An actuator hangs between the side plates of a welding gun, and this piece ties one flank of it to one plate. Measure x backward from the actuator's front face, z from its axis and y sideways from its middle. The actuator's flank is at y = 42, the plate's inner face at y = 65. The front housing has M8 threads at x = 10, z = ±17. The rear housing, from x = 245 to 312, has M6 threads at x = 304, z = −12 and 26. Between the two, the motor housing's flank is 0.5 mm lower. The plate has clear holes for M8 at x = 69 and 119, z = −14 and 26, and grips 6 mm dowels at the same x, z = 6; their spacing may be a few hundredths out. Half the gun's worst force, 2.95 kN, passes along x. Quantity: 200 a year.

The plate meets the actuator over a short length only, while the housings need tying from end to end. So the rail is a bar 315 × 70 × 12 mm with one raised pad, 74 × 64 mm, that fills the remaining 11 mm to the plate. At the front screw holes, where 584 mm² are left, the bar sees 2,950 / 584 = 5 MPa; it is sized for the screws and for stiffness.

I mill it from 6061 and anodise it. The M8 threads for the plate's screws run through the full 23 mm at the pad. The front screws' heads are sunk 4 mm, which leaves 8 mm of rail under them and keeps them 7 mm clear of the plate. The rear screws get shallow spot faces.

The plate already grips the dowels, so they slip into their holes here, which are 13 mm deep. The one at x = 69 is reamed to 6.02 mm. On m6 dowels, 6.004 to 6.012 mm thick, two such holes would take up only 0.008 to 0.016 mm of error in spacing, not a few hundredths, and the rail might not go onto both. So the one at x = 119 is a milled slot, 6.02 mm wide and 6.2 mm long along x: it takes up 0.09 mm either way, and still keeps the rail from tilting. The screws' friction then carries the force.

CAD program (CadQuery, mm):

```python
"""Far rail. Here x runs forward, and the actuator's front face is at x = 86; y and z of the solid are as in the brief."""

import cadquery as cq

NEAR, FAR = -1, 1
SIDES = (NEAR, FAR)
AXIS_Z = 95  # height of the actuator's axis, in the measure of DRIVE_SCREWS and DRIVE_DOWELS
INNER = 65  # half the room between the side plates
DRIVE_SCREWS = [(x, z) for x in (-33, 17) for z in (81, 121)]
DRIVE_DOWELS = [(x, 101) for x in (-33, 17)]
SLIP_HOLE = {6: 6.02, 8: 8.03}  # for m6 dowels in the piece that doesn't grip them: the room takes up 0.01 to 0.02 of error in a pair's distance
DOWEL_SLOT_L = 6.2  # the rear dowel's hole is a slot along x, which takes up 0.09 either way
BODY_HALF = 42
BODY_FRONT = 86
RAIL_X, RAIL_Z, RAIL_T, RAIL_PAD = (-229, BODY_FRONT), (-32, 38), 12, (-45, 29, -26)
RAIL_FRONT_SCREWS = [(76, s * 17) for s in SIDES]
RAIL_REAR_SCREWS, RAIL_SPOT = [(-218, z) for z in (-12, 26)], 1.5
M8 = 8


def side_block(across, up, y, thickness, radius):
    """A block with rounded corners, from y towards -y; its workplane stays at y."""
    return (
        cq.Workplane("XZ", origin=(0, y, 0))
        .moveTo(sum(across) / 2, sum(up) / 2)
        .rect(across[1] - across[0], up[1] - up[0])
        .extrude(thickness)
        .edges("|Y")
        .fillet(radius)
    )


face, pad = BODY_HALF + RAIL_T, INNER - BODY_HALF

rail = (
    side_block(RAIL_X, RAIL_Z, face, RAIL_T, 6)
    .pushPoints(RAIL_FRONT_SCREWS).circle(14 / 2).cutBlind(4)
    .pushPoints(RAIL_FRONT_SCREWS).circle(9 / 2).cutBlind(RAIL_T)
    .pushPoints(RAIL_REAR_SCREWS).circle(13 / 2).cutBlind(RAIL_SPOT)
    .pushPoints(RAIL_REAR_SCREWS).circle(6.6 / 2).cutBlind(RAIL_T)
)
rail = rail.union(side_block(RAIL_PAD[:2], (RAIL_PAD[2], RAIL_Z[1]), INNER, INNER - face, 4))

screws = [(x, z - AXIS_Z) for x, z in DRIVE_SCREWS]
rear_dowel, front_dowel = [(x, z - AXIS_Z) for x, z in DRIVE_DOWELS]
rail = (
    rail.copyWorkplane(cq.Workplane("XZ", origin=(0, INNER, 0)))
    .pushPoints(screws).circle(M8 / 2).cutBlind(pad)
    .pushPoints([front_dowel]).circle(5.8 / 2).cutBlind(15)
    .pushPoints([front_dowel]).circle(SLIP_HOLE[6] / 2).cutBlind(13)
    .pushPoints([rear_dowel]).slot2D(DOWEL_SLOT_L, SLIP_HOLE[6]).cutBlind(13)
)

result = rail
```
